Inside a toy bird, a small lever carries each wing and swings it out when the bird bows. Datum: the wing's hinge line, y outward, z up, mm.
- Two ribs, 1.1 thick with inner faces 6.3 apart, hold the hinge in seats 1.45 wide, open toward the bird's middle.
- The mirrored wing's hinge lies 3.6 inboard, with a lever that may be identical.
- The body's window is 6.1 wide, from z -4.35 to 0.8.
- The wing has a glued socket 3.5 wide, 1.7 high and 2.4 deep. Its mouth is at y 4.3, its centre at z -2.2.
- A fixed bar lies below: its top is at z -3.8 where y is 2.5, and falls 0.5 per mm outward. In the bow it rises 2.1.
- The wing should open 25 to 30 degrees and fall shut. Torque is under 0.05 mN·m.
- Four per toy, 800,000 a year.

I start from the toe, because the bar only rises 2.1 mm. A round toe of 0.6 mm radius, centred 2.5 mm out and 3 mm below the hinge, rides on the bar and turns that rise into about 28 degrees. At rest it clears the bar by about 0.1 mm, so the wing can close fully.

The hinge is two moulded stubs of 1.2 mm, 8.4 mm over their ends. A 2 mm hub, 5.9 long, centres the lever between the ribs. The seats are open inward, so something has to keep the stubs in. Each lever has a rounded heel reaching 1.68 mm inboard. Two heels back to back leave 0.25 mm, too little for a stub to leave its seat, and no clip is needed.

A tenon of 3.4 x 1.6 mm ends 6.7 mm out and bottoms in the wing's socket, which sets the wing's position. The profile is constant apart from hub and stubs, so ABS moulds well, drawn along the hinge.

CAD program (CadQuery, mm):

```python
"""Wing lever. Hinge along X, wing toward +Y. The fixed bar below raises its round toe; the heels of a bird's two levers keep each other's stubs in their seats"""

import math

import cadquery as cq

PLAY = 0.25
LEAD_IN = 0.35
SIDE_PLAY = 0.2
SHOULDER = (3.5, 1.8, 22.3)
LEVER_T = 3.4
LEVER_STUB = 1.2
LEVER_SPAN = 8.4
LEVER_HUB = 2
WINDOW_W = 6.1
TOE = (2.5, -3)
TOE_R = 0.6
TENON_V = -2.2
TENON_H = 1.6
TENON_END = 6.7


def on_circle(center, r, a):
    a = math.radians(a)
    return (center[0] + r * math.cos(a), center[1] + r * math.sin(a))


on_heel = lambda a: on_circle((0, 0), SHOULDER[1] - PLAY / 2, a)
on_toe = lambda a: on_circle(TOE, TOE_R, a)
low, high, nose = TENON_V - TENON_H / 2, TENON_V + TENON_H / 2, TENON_END - LEAD_IN

lever = (
    cq.Workplane("YZ")
    .moveTo(*on_heel(142))
    .threePointArc(on_heel(165), on_heel(188))
    .lineTo(-0.5, -1.05)
    .lineTo(1.2, -1.7)
    .lineTo(*on_toe(180))
    .threePointArc(on_toe(270), on_toe(0))
    .lineTo(nose, low)
    .lineTo(TENON_END, low + LEAD_IN)
    .lineTo(TENON_END, high - LEAD_IN)
    .lineTo(nose, high)
    .lineTo(3.1, high)
    .lineTo(1, 0.8)
    .lineTo(0, 1.15)
    .close()
    .extrude(LEVER_T / 2, both=True)
)
hub = cq.Workplane("YZ").circle(LEVER_HUB / 2).extrude((WINDOW_W - SIDE_PLAY) / 2, both=True)
stubs = cq.Workplane("YZ").circle(LEVER_STUB / 2).extrude(LEVER_SPAN / 2, both=True)

result = lever.union(hub).union(stubs)
```
